The switch box in a rack console stands on the foot of a side rail. Its top needs tying to that rail, or it can swing on its foot screws when the unit is laid on its side: allow 50 N.

With x from the unit's middle, y from the front of the rack ears and z from the underside, the neighbours are:
- rail web, x 218 to 220; top edge at z 42.2 from y 369 to 464, and at 40.4 from there to 660
- box top flange, upper face at z 42.2, with M3 threads at x 195.5, y 475 and 640, for screws with a small 90° flat head, 5 across (an ordinary head of 5.5 would stand 0.25 proud)
- box cover, lying on the same flange up to x 190.2
- a bracket that slides along the rail's outside, up to z 34.4
- a slide and a pawl below, x 211 to 218, to be covered from above from y 369 back
- nothing above z 44

Hands touch it during installation. Quantity: 3,000 a year, right side.

The piece lies flat across box and rail and needs one bend, so it is 1.2 mm steel, punched, folded, edge-brushed and powder coated. At z 42.2 to 43.4 it is level with a cover of the same sheet and stays under the limit.

From y 466 to 660 its outer edge turns down over the rail to z 35. That laps the web by 5.4 mm and stays 0.6 above the sliding bracket. A gap of 0.3 to the rail's face leaves room for coat and bending error. The hook starts behind the raised part of the web, because the bend needs the lower edge there.

Ahead of the hook the sheet stays flat and rests on the raised web. A tongue from x 209 to 220 runs forward to y 369 and covers slide and pawl. The inner edge at x 190.5 leaves 0.3 to the cover. Two countersunk M3 holes keep the top flush.

The model, in CadQuery:

```python
"""Right hanger. Lies on the rail, hooks over it and holds the top of the switch box."""

import cadquery as cq

T = 1.2
BEND = 1
FIT = 0.3  # room for coat and bending where one sheet lies inside another
CLEAR, FLAT_HEAD = 3.4, 5
HEIGHT = 43.4
DEPTH = 660
RAIL_X = 220
HANGER_Y, FINGER_X, HOOK_Y, HOOK_Z = 369, 209, 466, 35
BOX_Y = 435
SEAM_X = 190.5

HANGER_SCREWS = [(SEAM_X + 5, y) for y in (475, 640)]


def block(xs, ys, zs):
    return cq.Workplane("XY", origin=(xs[0], ys[0], zs[0])).box(
        xs[1] - xs[0], ys[1] - ys[0], zs[1] - zs[0], centered=False
    )


hook = RAIL_X + FIT  # inner face of the hook
hanger = (
    cq.Workplane("XZ", origin=(0, HOOK_Y, 0))
    .moveTo(SEAM_X, HEIGHT)
    .lineTo(hook - BEND, HEIGHT)
    .tangentArcPoint((hook + T, HEIGHT - T - BEND), relative=False)
    .lineTo(hook + T, HOOK_Z)
    .lineTo(hook, HOOK_Z)
    .lineTo(hook, HEIGHT - T - BEND)
    .tangentArcPoint((hook - BEND, HEIGHT - T), relative=False)
    .lineTo(SEAM_X, HEIGHT - T)
    .close()
    .extrude(-(DEPTH - HOOK_Y))
    .union(block((SEAM_X, RAIL_X - BEND), (BOX_Y, HOOK_Y), (HEIGHT - T, HEIGHT)))
    .union(block((FINGER_X, RAIL_X), (HANGER_Y, HOOK_Y - 2.5), (HEIGHT - T, HEIGHT)))
    .copyWorkplane(cq.Workplane("XY", origin=(0, 0, HEIGHT)))
    .pushPoints(HANGER_SCREWS)
    .cskHole(CLEAR, FLAT_HEAD, 90)
)

result = hanger
```
